A server power supply slides into a metal bay, and its steel cover must touch the bay's roof to carry off radio noise. This part makes the contact, two to a module.

- Cover: 0.8 mm steel. Take the middle of the spring's place on its top face as datum, x along the sliding direction. Four slots, each 1.8 mm in x and 4.9 mm in y, are centred at x ±4.3, y ±4.65.
- Roof: nominally 0.5 mm above the cover, but it may press right down to it. It slides over the part in both directions.
- An adhesive film is stuck over the cover's underside afterwards, so whatever lies there must be flat.
- Aim for 1 N or more on the roof. It must recover after being pressed flat.

It is fitted by hand, without tools or solder. Quantity: 100,000 a year.

The roof may flatten the part completely, so strain decides thickness and curve. An arch with a 6 mm crown in 0.05 mm strip strains by 0.025 / 6 = 0.42% when flat, which hard phosphor bronze springs back from. The crown stands 1.1 mm above the cover, over twice the nominal gap. The force is estimated at 1.4 N, to be tested.

Both flanks slope at 29°, so the roof rides up from either side. The legs stand 8.2 mm apart and have about 1 mm in the slots to spread as the arch sinks.

The outer fingers pass through the slots and turn flat under the sheet. The rear hook is 1.7 mm long and goes in first; the front one, 1.15 mm, then snaps in. The middle has no legs and stands on the cover, with two slits freeing its rear half.

Strip this thin is blanked and formed on a multi-slide.

CAD program (OpenSCAD, mm):

```openscad
// EMI spring. Its origin lies on the cover. The outer fingers hook through it, the middle one stands on it.

$fn = 96;

T = 0.8;
SPRING_W = 13.8;
SPRING_T = 0.05;
SPRING_R = 0.2;
ARCH_R = 6;
SPRING_SPAN = 8.2;
SPRING_SLOPE = 29;
FINGER = 4.5;
SLIT = 0.3;
SPRING_KNEE = -0.35;
SPRING_HOOKS = [1.7, 1.15];
eps = 0.01;

function around(middle, size) = [middle - size / 2, middle + size / 2];

leg = SPRING_SPAN / 2;
under = -T - SPRING_T / 2;
apex = SPRING_KNEE + leg * tan(SPRING_SLOPE);
toe = (apex - SPRING_T / 2 / cos(SPRING_SLOPE)) / tan(SPRING_SLOPE);
middle = around(0, SPRING_W - 2 * FINGER);

// Centres of the bends
bend_x = leg - SPRING_R;
knee_z = apex - bend_x * tan(SPRING_SLOPE) - SPRING_R / cos(SPRING_SLOPE);
arch_z = apex - ARCH_R / cos(SPRING_SLOPE);

// A box between two values on each axis.
module block(x, y, z) {
    translate([x[0], y[0], z[0]])
        cube([x[1] - x[0], y[1] - y[0], z[1] - z[0]]);
}

// The outline of the sleeve, at a distance d outside the middle of the sheet.
module outline(d) {
    hull() {
        for (x = [-bend_x, bend_x], z = [under + SPRING_R, knee_z])
            translate([x, z])
                circle(r = SPRING_R + d);
        polygon([
            for (a = [-SPRING_SLOPE : 1 : SPRING_SLOPE])
                [(ARCH_R + d) * sin(a), arch_z + (ARCH_R + d) * cos(a)]
        ]);
    }
}

// A closed sleeve of sheet
module sleeve() {
    rotate([90, 0, 0])
        linear_extrude(height = SPRING_W, center = true)
            difference() {
                outline(SPRING_T / 2);
                outline(-SPRING_T / 2);
            }
}

module end() {
    translate([toe, 0, 0])
        rotate([0, SPRING_SLOPE, 0])
            block([0, 2], middle, [-1, 1]);
}

difference() {
    sleeve();

    // Opened below between the hooks
    block([SPRING_HOOKS[0] - leg, leg - SPRING_HOOKS[1]], around(0, SPRING_W + 2 * eps), around(under, 2 * SPRING_T));

    // The middle finger ends square to its slope, on the cover
    block([-leg, leg], middle, [-2, SPRING_KNEE]);
    end();
    mirror([1, 0, 0]) end();
    for (y = [middle[0], middle[1] - SLIT])
        block([-leg, -0.6], [y, y + SLIT], [-eps, 3]);
}
```
